- Watertight housing at the front of a tank-washing robot, and the base for its two spray heads. 40 a year.
- Datum: x from the middle, y rearward, z up. It closes on a flat deck at z 222, which is free for it over x ±149 and y −359 to −170, less the deck's two front corners, which are cut off from (±64, −359) to (±149, −282).
- Heads stand on its top at z 315, with shafts at (±86, −239). Each has three M6 bolts, at (0, −69) and (±33, −36) from its shaft. Two jets push a head with 80 N, about 100 above the top.
- Under each shaft hangs a gearmotor, 56 square and 60 deep, on four M4 screws at 44 x 44. Its motor, 42 in diameter, sticks out 48 from the box toward the middle, with its axis at z 282, and at y −219 on the +x side and y −259 on the other. The shaft seal is 22 x 4.
- Mast bush of 20 at (0, −271), side load 1.2 kN.
- Camera, 16 wide with an M10 tail, looks forward at x 55, z 277.
- Cable sleeve of 20 through the rear at x 0, z 276.
- Jets of salt water.

The top works as a machine base. The sides keep water out and pass the top's loads down to the deck, but in their own plane: the mast's 1.2 kN puts only about 2 MPa of shear on the two side walls. So they differ in thickness: 8 mm for the roof, 3 mm for the walls. I mill the cover from solid 6061-T6; 40 a year pays for no casting pattern.

- The 8 mm roof gives the M6 threads their length, and room for the seal's bore and countersunk motor screws. One bore centres gearmotor, seal and head. The six M6 holes and the eight motor screw holes run right through the roof, and dry screws would let the jets in at all fourteen. So the M6 bolts go in with sealing thread lock, and the motor screws' heads and the gearmotors' top faces are bedded in neutral-cure silicone, kept clear of the shafts. Whoever takes out a bolt or a gearmotor cleans the joint and seals it afresh.
- Before and behind the mast the roof is thinned to 3 mm. A bridge 38 mm wide stays at full thickness to take the 1.2 kN.
- The inside rises in steps under the sloping front and rear, with 10.5 mm corners for a long cutter.
- A ledge, 7 mm wide and 4.5 mm thick, takes fourteen M3 screws. A 1.5 mm recess squeezes a 2 mm gasket by a quarter.
- The camera sits in a boss 25 mm deep, with its shoulder on a sealing washer and a nut behind.

The model, in CadQuery:

```python
"""Front cover."""

import cadquery as cq

CLEAR = {3: 3.4, 4: 4.5, 5: 5.5, 6: 6.6, 8: 9.0, 10: 11.0, 16: 16.5}
SUNK_HEAD = 2.24  # ISO 10642 head, in thread diameters
LEAD_IN = 0.5
EDGE_BREAK = 0.3
GASKET_GAP = 1.5
HULL_CORNER_R = 10.5
DECK_TOP = 222
LEDGE = 7
LEDGE_T = 4.5
COVER_TOP, COVER_WALL, COVER_ROOF, COVER_R, COVER_SEAT = 315, 3, 8, 7, 1.4
COVER_FRONT, COVER_NOSE_X, COVER_X, COVER_CORNER_Y, COVER_REAR = -352, 61, 142, -279, -177
FRONT_BEVEL, REAR_BEVEL = (20, 20), (26, 21)
COVER_PLAN = [(COVER_NOSE_X, COVER_FRONT), (COVER_X, COVER_CORNER_Y), (COVER_X, COVER_REAR), (-COVER_X, COVER_REAR), (-COVER_X, COVER_CORNER_Y), (-COVER_NOSE_X, COVER_FRONT)]
CAMERA_X = 55
CAMERA_Z = 277
CAMERA_D = 16
CAMERA_M, CAMERA_SEAT, CAMERA_BOSS_L, CAMERA_BOSS_W = 10, 20, 25, 23  # the camera's seat and boss, from the cover's face
CONDUIT_Z = 276
CONDUIT_D = 20
MAST_Y = -271
MAST_FOOT_D = 20
HEAD_X = 86
HEAD_Y = -239
BASE_Y = -36
BASE_BOLT_R = 33
BASE_BOLTS = [(0, BASE_Y - BASE_BOLT_R), (BASE_BOLT_R, BASE_Y), (-BASE_BOLT_R, BASE_Y)]
WORM_SCREWS = 44
WORM_SEAL = (12, 22, 4)
SIDES = (1, -1)
HEAD_FEET = [(s * HEAD_X, HEAD_Y) for s in SIDES]

FACET = (cq.Vector(*COVER_PLAN[1]) - cq.Vector(*COVER_PLAN[0])).normalized()
FACET_SCREWS = [cq.Vector(*COVER_PLAN[0]) + FACET * along + cq.Vector(FACET.y, -FACET.x) * (LEDGE / 2) for along in (26, 84)]
LEDGE_SCREWS = [(s * x, y) for s in SIDES for x, y in [(29, COVER_FRONT - LEDGE / 2), *((round(p.x, 1), round(p.y, 1)) for p in FACET_SCREWS),
                (COVER_X + LEDGE / 2, -258), (COVER_X + LEDGE / 2, -202), (100, COVER_REAR + LEDGE / 2), (33, COVER_REAR + LEDGE / 2)]]


def level(z):
    return cq.Workplane("XY", origin=(0, 0, z))


def around_feet(points):
    """The same points about each of the head's feet."""
    return [(fx + x, fy + y) for fx, fy in HEAD_FEET for x, y in points]


def cover_outline(more=0):
    return level(DECK_TOP).polyline(COVER_PLAN).close().offset2D(-COVER_R).offset2D(COVER_R + more)


def cover_room(top, y0=COVER_FRONT, y1=COVER_REAR, boss=True):
    """A pocket up to top, with its inside corners rounded for the cutter."""
    height = top - DECK_TOP
    room = cover_outline(-COVER_WALL).extrude(height)
    room = room.intersect(
        cq.Workplane("XY", origin=(0, (y0 + y1) / 2, DECK_TOP)).box(2 * COVER_X, y1 - y0, height, centered=(True, True, False))
    )
    if boss:
        room = room.cut(
            cq.Workplane("XY", origin=(CAMERA_X, COVER_FRONT, DECK_TOP))
            .box(CAMERA_BOSS_W, 2 * CAMERA_BOSS_L, height, centered=(True, True, False))
            .edges("|Z")
            .fillet(2)
        )
    return (
        room.faces("<Z")
        .wires()
        .toPending()
        .offset2D(-HULL_CORNER_R)
        .offset2D(HULL_CORNER_R)
        .extrude(height, combine=False)
    )


def cover_shape():
    """The faceted outside, with all its edges rounded."""
    profile = (
        cq.Workplane("YZ")
        .polyline([(COVER_FRONT, DECK_TOP), (COVER_REAR, DECK_TOP), (COVER_REAR, COVER_TOP - REAR_BEVEL[1]), (COVER_REAR - REAR_BEVEL[0], COVER_TOP),
                   (COVER_FRONT + FRONT_BEVEL[0], COVER_TOP), (COVER_FRONT, COVER_TOP - FRONT_BEVEL[1])])
        .close()
        .extrude(COVER_X + 1, both=True)
    )
    return (
        level(DECK_TOP)
        .polyline(COVER_PLAN)
        .close()
        .extrude(COVER_TOP - DECK_TOP)
        .intersect(profile)
        .edges()
        .filter(lambda e: e.Center().z > DECK_TOP + 1)
        .fillet(COVER_R)
    )


part = cover_outline(LEDGE).extrude(LEDGE_T).faces("|Z").edges().chamfer(EDGE_BREAK)
part = part.union(cover_shape())
part = part.cut(cover_room(CAMERA_Z - CAMERA_BOSS_W / 2, boss=False))  # up to the camera's boss
for share, top in ((0, COVER_TOP - 24), (0.5, COVER_TOP - 15), (0.85, COVER_TOP - COVER_ROOF)):  # hollowed in steps under the bevels
    part = part.cut(cover_room(top, COVER_FRONT + share * (FRONT_BEVEL[0] + COVER_WALL), COVER_REAR - share * (REAR_BEVEL[0] + COVER_WALL)))
for y, width, length in ((MAST_Y - 37, 120, 36), (MAST_Y + 41, 100, 44)):  # the roof is as thin as the walls in front of the mast and behind it
    part = part.cut(
        cq.Workplane("XY", origin=(0, y, COVER_TOP - COVER_ROOF))
        .box(width, length, COVER_ROOF - COVER_WALL, centered=(True, True, False))
        .edges("|Z")
        .fillet(HULL_CORNER_R)
    )
part = part.cut(cover_outline(COVER_SEAT).extrude(GASKET_GAP))

part = part.copyWorkplane(level(DECK_TOP + LEDGE_T)).pushPoints(LEDGE_SCREWS).hole(CLEAR[3], LEDGE_T)

roof = level(COVER_TOP)
part = part.copyWorkplane(roof).pushPoints(HEAD_FEET).cskHole(WORM_SEAL[1], WORM_SEAL[1] + 2 * LEAD_IN, 90, COVER_ROOF)
part = part.copyWorkplane(roof).pushPoints(around_feet(BASE_BOLTS)).hole(6, COVER_ROOF)  # right through: the bolts go in with sealing thread lock
part = (
    part.copyWorkplane(roof)
    .pushPoints(around_feet([(i * WORM_SCREWS / 2, j * WORM_SCREWS / 2) for i in SIDES for j in SIDES]))
    .cskHole(CLEAR[4], SUNK_HEAD * 4, 90, COVER_ROOF)  # the heads, and the gearmotor's top face, are bedded in silicone
)
part = part.copyWorkplane(roof).pushPoints([(0, MAST_Y)]).cskHole(MAST_FOOT_D, MAST_FOOT_D + 2 * LEAD_IN, 90, COVER_ROOF)

part = (
    part.copyWorkplane(cq.Workplane("XZ", origin=(CAMERA_X, COVER_FRONT, CAMERA_Z)))
    .cboreHole(CLEAR[CAMERA_M], CAMERA_D + 0.1, CAMERA_SEAT, CAMERA_BOSS_L)
)
part = part.copyWorkplane(cq.Workplane("ZX", origin=(0, COVER_REAR, CONDUIT_Z))).hole(CONDUIT_D, COVER_WALL)

result = part
```
